Under this cover are a drive's address switches, three status lights and a memory card. Users take it off now and then, and must not be able to refit it the wrong way round, because the lights would no longer line up.

Datum: the window's middle on the lid's flat top, x right, y rearward, z up. The window is 24 x 52 with 3 mm corners, except the rear left one, which is 8 mm. M3 threads are at (0, ±33). A foam gasket, 3 wide and 1.5 thick, surrounds the window and works at 1 mm, for IP65. Light guides of 3 mm diameter are bonded in at x = 4, y = −4.5, 0 and 4.5. The card holder, 14 x 3.2, stands at (−1, 13.5) up to z = −4.4, with the card reaching z = −0.4. Another module begins at x = −21. Quantity: 6,000 a year.

To allow one position only, the cover uses the window's odd corner. A rib follows the window with 0.25 mm of play a side and has the same 8 mm corner; turned round, its 3 mm corner strikes the lid. The rib reaches 6 mm into the window, stiffens the plate and centres the gasket. It is a ring 1.6 mm thick, so the card and its holder fit inside.

PC-ABS V0, moulded, suits a thin electrical cover with this much shape. The plate is 40 x 80 mm and 3.6 mm thick, hollowed by 1 mm underneath. It stands on its rim and on two bosses at the screws, which fixes the gasket at 1 mm and keeps the screws from bending the plate.

The screws are countersunk and lie outside the gasket. The light guides get 3.1 mm holes, closed by the bond. The top slopes down by about 1.4 mm along the right edge.

CAD program (CadQuery, mm):

```python
"""Service cover. The low cover over the address switches, the status lights and the card slot."""

import cadquery as cq

CLEARANCE = {2.5: 2.9, 3: 3.4, 4: 4.5}
GASKET_GAP = 1
SERVICE_COVER, SERVICE_AT, SERVICE_WINDOW, SERVICE_SCREWS = (40, 80, 3.6), (32, 240), (24, 52), 66
SERVICE_RIB, SERVICE_KEY = 7, 8  # one large corner of window and rib lets the cover on one way only
LIGHTS = [(36, y) for y in (235.5, 240, 244.5)]
GUIDE_D = 3
PLASTIC_T = 2


def grown(size, by):
    return size[0] + 2 * by, size[1] + 2 * by


def rounded(width, height, radius):
    return cq.Sketch().rect(width, height).vertices().fillet(radius).reset()


def keyed(width, height, radius, key):
    """A rounded rectangle whose rear left corner has the larger radius key."""
    return (
        cq.Sketch()
        .rect(width, height)
        .vertices(">X or <Y")
        .fillet(radius)
        .reset()
        .vertices("<X and >Y")
        .fillet(key)
        .reset()
    )


SERVICE_EARS = [(0, side * SERVICE_SCREWS / 2) for side in (-1, 1)]

width, length, thickness = SERVICE_COVER
cover = cq.Workplane("XY").placeSketch(rounded(width, length, 3)).extrude(thickness, taper=2)
fall = (
    cq.Workplane("XZ")
    .polyline([
        (width / 2 - 8, thickness),
        (width / 2 + 1, thickness - 1.6),
        (width / 2 + 1, thickness + 1),
        (width / 2 - 8, thickness + 1),
    ])
    .close()
    .extrude(length, both=True)
)
cover = cover.cut(fall)

# It stands on its rim and two bosses; a rib enters the window, stiffens the cover and centres the gasket
bosses = cq.Workplane("XY").pushPoints(SERVICE_EARS).circle(7.4 / 2).extrude(GASKET_GAP, taper=-3)
recess = (
    cq.Workplane("XY")
    .placeSketch(rounded(*grown((width, length), -PLASTIC_T), 1.5))
    .extrude(GASKET_GAP, taper=3)
    .cut(bosses)
)
cover = cover.cut(recess)

root = cq.Plane(origin=(0, 0, GASKET_GAP))
rib_inside = (
    cq.Workplane(root)
    .placeSketch(keyed(*grown(SERVICE_WINDOW, -1.85), 1.4, SERVICE_KEY - 1.6))
    .extrude(-SERVICE_RIB, taper=-1)
)
rib = (
    cq.Workplane(root)
    .placeSketch(keyed(*grown(SERVICE_WINDOW, -0.25), 3, SERVICE_KEY))
    .extrude(-SERVICE_RIB, taper=1)
    .cut(rib_inside)
)
cover = cover.union(rib)

cover = (
    cover.faces(">Z")
    .workplane(origin=(0, 0, thickness))
    .pushPoints(SERVICE_EARS)
    .cskHole(CLEARANCE[3], 6.8, 90)
    .pushPoints([(x - SERVICE_AT[0], y - SERVICE_AT[1]) for x, y in LIGHTS])
    .hole(GUIDE_D + 0.1)
)

result = cover
```
